Inside a square actuator, one plate holds motor and ball screw side by side, with the belt above it.

Datum: the body's centre, at the plate's top face.

- Above is a cap and below a tube, both 76.2 mm square. Four M4 tie rods at ±30.5 mm clamp all three. The tube has a seat 70.4 mm square, 5 mm deep.
- The cap has 3 mm pin holes at (24, -31) and (-24, 31).
- Screw at (13, 0), in two bearings 8 x 19 x 6, which a retainer clamps from below by two M3 screws 15 mm from the axis, turned 15° from y.
- NEMA 14 motor below at (-16, -7.8): 35 mm square, M3 on a 26 mm square, pilot 22 mm. It needs ±0.5 mm to tension the belt.
- Two 14 mm pillars hang at (24.5, -19.5) and (-11, 20).
- The screw's pulley starts 11 mm above the datum.
- Thrust 325 N. 24 a year.

Screw and pillars must be parallel and true to each other, so their seats belong in one piece, cut in one set-up from below. I mill it from 6061-T6 plate.

A 4 mm flange is clamped between cap and tube. Below it a 4.5 mm plug, 70.34 mm square, centres the tube with 0.06 mm of play. The plug is cut away round the motor, which then bolts to the flange through slots that let it slide 0.5 mm each way.

Two bearings need 12 mm of depth and the plate has 8.5 mm. A 26 mm boss adds 5.5 mm on top, half the height to the pulley. The seat is 11.9 mm deep, so the pair stands 0.1 mm proud and the retainer really clamps it. A lip with a 16.5 mm bore takes the 325 N when the screw presses upward.

The pillars are glued into 14 mm seats through the full 8.5 mm. Reamed holes hold the pins that enter the cap.

CAD program (build123d, mm):

```python
"""Drive plate. Carries motor and screw side by side, the motor in slots; its edge is the bright seam under the cap."""

import math
from typing import NamedTuple
from build123d import *

UP = (0, 0, 1)
DOWN = (0, 0, -1)
BOTH = (-1, 1)
ON = (Align.CENTER, Align.CENTER, Align.MIN)
PITCH = {3: 0.5, 4: 0.7, 5: 0.8, 6: 1, 8: 1.25, 12: 1.75}
CLEAR = {3: 3.4, 4: 4.5, 5: 5.5, 6: 6.6, 8: 9, 12: 13}
DRILL_POINT = 118
LEAD_IN = 0.4
PRESS = 0.02
BODY_W = 76.2
BODY_R = 2
SEAM_T = 4
ROD_X = 13
TIE = 30.5
DOWELS = [(24, -31), (-24, 31)]
DRIVE_PLUG = 4.5
TUBE_SEAT_W = 70.4
TUBE_SEAT_R = 3.5
PLUG_PLAY = 0.06
MOTOR_W = 35
MOTOR_BOLT = 13
MOTOR_PILOT = 22
BELT_SPAN, SKEW = 30, 15  # the belt's centre distance, and its angle from x in degrees; the retainer's screws are turned as far from y, the other way
SKEW_COS, SKEW_SIN = math.cos(math.radians(SKEW)), math.sin(math.radians(SKEW))
MOTOR_X, MOTOR_Y = ROD_X - BELT_SPAN * SKEW_COS, -BELT_SPAN * SKEW_SIN
MOTOR_SHIFT = 0.5
BOSS_D = 26
BOSS_H = 5.5
BEARING = (8, 19, 6)
BEARING_LIP = 16.5
RETAINER_BOLT = 15
BEARING_NIP = 0.1  # the pair stands out of its seat, so that the retainer clamps it
PILLARS = [(11.5, -19.5), (-24, 20)]
PILLAR_D = 14
SEAM = 0.5


class Bore(NamedTuple):
    """A hole from its mouth along a direction. Kinds: drill, tap, ream, flat (a flat floor), seat (a close fit with a flat floor), sink."""
    at: tuple
    along: tuple
    d: float
    depth: float
    kind: str = "drill"
    blind: bool = False
    pitch: float = 0

    @property
    def pilot(self):
        """Diameter and depth of the drill that goes first."""
        if self.kind == "tap":
            return round(self.d - self.pitch + 0.01, 1), self.depth + 3 * self.pitch * self.blind
        if self.kind == "ream":
            return round(self.d - 0.2, 1), self.depth + 1 * self.blind
        return self.d, self.depth


def bores(mouths, along, d, depth, kind="drill", blind=False, pitch=0):
    return [Bore(tuple(at), along, d, depth, kind, blind, pitch or (PITCH[d] if kind == "tap" else 0)) for at in mouths]


def cut(holes):
    """Cuts the holes in the part that is being built; close fits get their lead-in."""
    for hole in holes:
        with Locations(Plane(hole.at, z_dir=hole.along)):
            if hole.kind == "sink":
                Cone(hole.d / 2, 0, hole.depth, align=ON, mode=Mode.SUBTRACT)
                continue
            Cylinder(hole.d / 2, hole.depth, align=ON, mode=Mode.SUBTRACT)
            if hole.kind in ("ream", "seat"):
                Cone(hole.d / 2 + LEAD_IN, hole.d / 2 - LEAD_IN, 2 * LEAD_IN, align=ON, mode=Mode.SUBTRACT)
            if hole.blind:
                d, depth = hole.pilot
                Cylinder(d / 2, depth, align=ON, mode=Mode.SUBTRACT)
                with Locations((0, 0, depth)):
                    Cone(d / 2, 0, d / 2 / math.tan(math.radians(DRILL_POINT / 2)), align=ON, mode=Mode.SUBTRACT)


def corners(x, y, z=0):
    return [(s * x, t * y, z) for s in BOTH for t in BOTH]


def level(spots, z=0):
    return [(x, y, z) for x, y in spots]


def about(centre, spots):
    return [(centre[0] + p[0], centre[1] + p[1]) for p in spots]


def outline(points, plane=Plane.XY):
    """A closed sketch through (x, y) or (x, y, corner radius)."""
    with BuildSketch(plane) as shape:
        with BuildLine():
            Polyline([p[:2] for p in points], close=True)
        make_face()
        for x, y, r in (p for p in points if len(p) > 2 and p[2]):
            fillet(shape.vertices().sort_by_distance((x, y, 0))[0], r)
    return shape.sketch


def rounded_box(w, h, r):
    return [(-w / 2, -h / 2, r), (w / 2, -h / 2, r), (w / 2, h / 2, r), (-w / 2, h / 2, r)]


PLUG_W = TUBE_SEAT_W - PLUG_PLAY
BODY_PLAN = rounded_box(BODY_W, BODY_W, BODY_R)
PLUG_PLAN = rounded_box(PLUG_W, PLUG_W, TUBE_SEAT_R + 0.5)
PILLAR_SPOTS = about((ROD_X, 0), PILLARS)
MOTOR_SPOTS = about((MOTOR_X, MOTOR_Y), corners(MOTOR_BOLT, MOTOR_BOLT))
RETAINER_SPOTS = [(ROD_X + s * RETAINER_BOLT * SKEW_SIN, s * RETAINER_BOLT * SKEW_COS) for s in BOTH]
DRIVE_T = SEAM_T + DRIVE_PLUG
MOTOR_ROOM = [(x, MOTOR_Y + s * (MOTOR_W / 2 + 0.5), r) for x, s, r in ((-BODY_W, -1, 0), *[(MOTOR_X + MOTOR_W / 2 + MOTOR_SHIFT, s, 3.5) for s in BOTH], (-BODY_W, 1, 0))]
MOTOR_SLOTS = [((MOTOR_X, MOTOR_Y), MOTOR_PILOT + 0.1)] + [(spot, CLEAR[3]) for spot in MOTOR_SPOTS]
DRIVE_PLATE_HOLES = (bores([(ROD_X, 0, -DRIVE_T)], UP, BEARING_LIP, DRIVE_T + BOSS_H, "flat") + bores([(ROD_X, 0, -DRIVE_T)], UP, BEARING[1], 2 * BEARING[2] - BEARING_NIP, "seat")
                     + bores(level(PILLAR_SPOTS, -DRIVE_T), UP, PILLAR_D, DRIVE_T + SEAM, "seat") + bores(corners(TIE, TIE, -DRIVE_T), UP, CLEAR[4], DRIVE_T)
                     + bores(level(RETAINER_SPOTS, -DRIVE_T), UP, 3, DRIVE_T, "tap") + bores(level(DOWELS), DOWN, 3 - PRESS, DRIVE_T, "ream"))


def motor_slot(at, width):
    with BuildSketch() as slot:
        with Locations(at):
            SlotCenterToCenter(2 * MOTOR_SHIFT, width)
    return slot.sketch


with BuildPart() as drive:
    extrude(outline(BODY_PLAN), SEAM_T, dir=DOWN)
    extrude(outline(PLUG_PLAN), DRIVE_T, dir=DOWN)
    chamfer(drive.edges().group_by(Axis.Z)[0], LEAD_IN)
    extrude(outline(MOTOR_ROOM, Plane.XY.offset(-SEAM_T)), DRIVE_PLUG, dir=DOWN, mode=Mode.SUBTRACT)
    with Locations((ROD_X, 0, 0)):
        Cylinder(BOSS_D / 2, BOSS_H, align=ON)
    for at, width in MOTOR_SLOTS:
        extrude(motor_slot(at, width), SEAM_T, dir=DOWN, mode=Mode.SUBTRACT)
    cut(DRIVE_PLATE_HOLES)

result = drive.part
```
